Design the bearing journal for the swinging arms that raise a treadmill's front. An arm must turn freely through 28 degrees while its bolt stays fully tight.

Datum is the flat face of a steel boss on the frame, tapped M12. The M12 bolt comes from the other side, with a 24 mm washer under its head, and screws into the boss. Between washer and boss sits the arm's hub. It holds two plastic bushes, each 17 mm long, and measures 58 mm over their flanges, which are 26 mm across. The bushes are sold with a bore of 18.04 mm and an outside of 20.04 mm, and are pressed into a reamed 20 mm hole. Each pivot carries up to 3 kN across the bolt. It moves slowly and often, indoors, without regular greasing. Two pivots a machine make 6,000 a year.

The bolt clamps a steel sleeve against the boss, and the arm turns on the sleeve. For that the sleeve has to be longer than the hub: 60 mm against 58, which leaves 2 mm of end play however hard the bolt is tightened.

The outside is 17.96 mm. Pressing closes the bushes' bore by about 0.04 mm, to 18.00 mm, which leaves 0.04 mm of play. Zinc 0.008 mm thick takes 0.016 mm of that, so the arm still turns freely with the plating on. The 12.5 mm bore clears the bolt and leaves a wall of 2.7 mm to take the clamping. Under 3 kN the bushes see 3,000 / (18 x 34) = 4.9 MPa, a mild pressure for plastic at this slow swing.

At 6,000 a year it is a job for bar work: free-cutting steel, turned, drilled and parted off, then zinc plated. A 0.5 mm chamfer on one outer edge leads the sleeve into the bushes.

The part in CadQuery (millimetres):

```python
"""Pivot sleeve."""

import cadquery as cq

PIVOT_SLEEVE = (18, 12.5, 60)
SLEEVE_PLAY = 0.04


def ring(d, bore, length):
    return cq.Workplane("XY").circle(d / 2).circle(bore / 2).extrude(length)


def make_sleeve_bush(d, bore, length):
    sleeve = ring(d - SLEEVE_PLAY, bore, length)
    return sleeve.faces(">Z").edges(cq.selectors.RadiusNthSelector(-1)).chamfer(0.5)


result = make_sleeve_bush(*PIVOT_SLEEVE)
```
